- Joins the flexible cup of a strain wave gear to the joint's output bearing and output flange, and carries a cable tube.
- Datum: the output-side face of the bearing's inner ring; z points toward the gear.
- Inner ring: 50 mm bore with 0.5 mm chamfers, z = 0 to 13, to be clamped. The flange's pilot fills its bore up to z = 2.
- Flange: eight holes for M5 on a 40 mm circle, and two holes for 4 mm pins on that circle, 135° apart.
- Gear cup: 32 mm boss seated at z = 14.5, with eight holes for M5 on a 24 mm circle. Outside the boss its thin floor starts at z = 17 and must stay free.
- Tube: 15 mm outside, 13 mm bore, running toward the gear on the joint's axis.
- Torque: 100 N m at peak, 120 when braked. Runs in grease.
- 800 pieces a year.

Bearing, gear cup and tube must share one axis, so their three seats are turned in one chucking; drilling and tapping follow.

The body fills the bearing's bore from z = 2.4. That leaves 0.4 mm to the flange's pilot, so the M5 screws pull the inner ring tight between flange and hub. A 56 mm shoulder, 3 mm thick, takes that pull. Eight screws at 4,500 N load its 50 mm root with 229 N/mm, and the ring, which bears only outside its chamfer, does so at a lever of 1.75 mm. That bends the shoulder by about 6 × 229 × 1.75 / 3² = 267 MPa, before the rise at its 0.5 mm corner radius. That calls for steel, here C45.

The gear cup's boss sits in a recess 1.5 mm deep, and the rim round it stays 1 mm clear of the cup's thin floor. Both circles of M5 are tapped right through. The circles are turned against each other by half a pitch, and the two pins stand between the outer screws. The tube is pressed 11.1 mm deep with 0.03 mm of interference, against a 1 mm stop.

The part in OpenSCAD (millimetres):

```openscad
/*
Large output hub.

The origin is the joint's: the brief's datum lies at z = -50 here, and +z points toward the gear as there.
*/

$fn = 96;

EDGE = 0.3;
LEAD_IN = 0.5;
COLLAR = 2;
PILOT = 2;
HUB_GAP = 0.4;  // left between output flange and hub, so that their screws bear on the bearing's inner ring
PIN_L = 12;
PIN_PRESS = 0.02;
FLEX_RECESS = 1.5;
TUBE_STOP = 1;
TUBE_PRESS = 0.03;

seat = -56;  // the output face
lip = 3.5;
hub_circle = 40;
hub_screw = 5;
hub_screws = 8;
hub_pin_d = 4;
hub_pin_r = 20;
hub_pin_angles = [0, 135];
hub_pin_drill = 3.8;
roller_bore = 50;
roller_width = 13;
tube_bore = 13;
tube_d = 15;
gear_boss = 32;
boss_circle = 24;
boss_screw = 5;
boss_screws = 8;

// heights along the axis
ring0 = seat + COLLAR + 0.5;
roller0 = ring0 + lip;
roller1 = roller0 + roller_width;
pilot1 = roller0 + PILOT;
hub0 = pilot1 + HUB_GAP;
cup0 = roller1 + 1.5;
back = cup0 + FLEX_RECESS;

// radii
cable_r = tube_bore / 2;
bore_r = (tube_d - TUBE_PRESS) / 2;
seat_r = roller_bore / 2;
race_r = seat_r + 3;
boss_r = gear_boss / 2;
corner_r = 0.5;

// Half the section of the turned piece.
module hub_outline() {
    polygon(concat(
        [[cable_r, hub0],
         [seat_r - LEAD_IN, hub0], [seat_r, hub0 + LEAD_IN]],
        [for (a = [180 : -7.5 : 90])
            [seat_r + corner_r + corner_r * cos(a), roller1 - corner_r + corner_r * sin(a)]],
        [[race_r, roller1],
         [race_r, back - EDGE], [race_r - EDGE, back],
         [boss_r + EDGE, back], [boss_r, back - EDGE],
         [boss_r, cup0],
         [bore_r + EDGE, cup0], [bore_r, cup0 - EDGE],
         [bore_r, hub0 + TUBE_STOP],
         [cable_r, hub0 + TUBE_STOP]]
    ));
}

// A hole from the output side.
module drill(r, angle, d, depth) {
    rotate([0, 0, angle])
        translate([r, 0, hub0 - EDGE])
            cylinder(d = d, h = depth + EDGE);
}

module hub_holes() {
    for (k = [0 : hub_screws - 1])
        drill(hub_circle / 2, (180 + 360 * k) / hub_screws, hub_screw, cup0 + 1.8 - hub0);

    for (k = [0 : boss_screws - 1])
        drill(boss_circle / 2, 360 * k / boss_screws, boss_screw, cup0 + 0.3 - hub0);

    // Two pins back the clamped ring's friction between hub and flange. They are not opposite, so the flange fits one way only.
    for (angle = hub_pin_angles) {
        drill(hub_pin_r, angle, hub_pin_d - PIN_PRESS, PIN_L / 2);
        drill(hub_pin_r, angle, hub_pin_drill, PIN_L / 2 + 0.7);
    }
}

difference() {
    rotate_extrude() hub_outline();
    hub_holes();
}
```
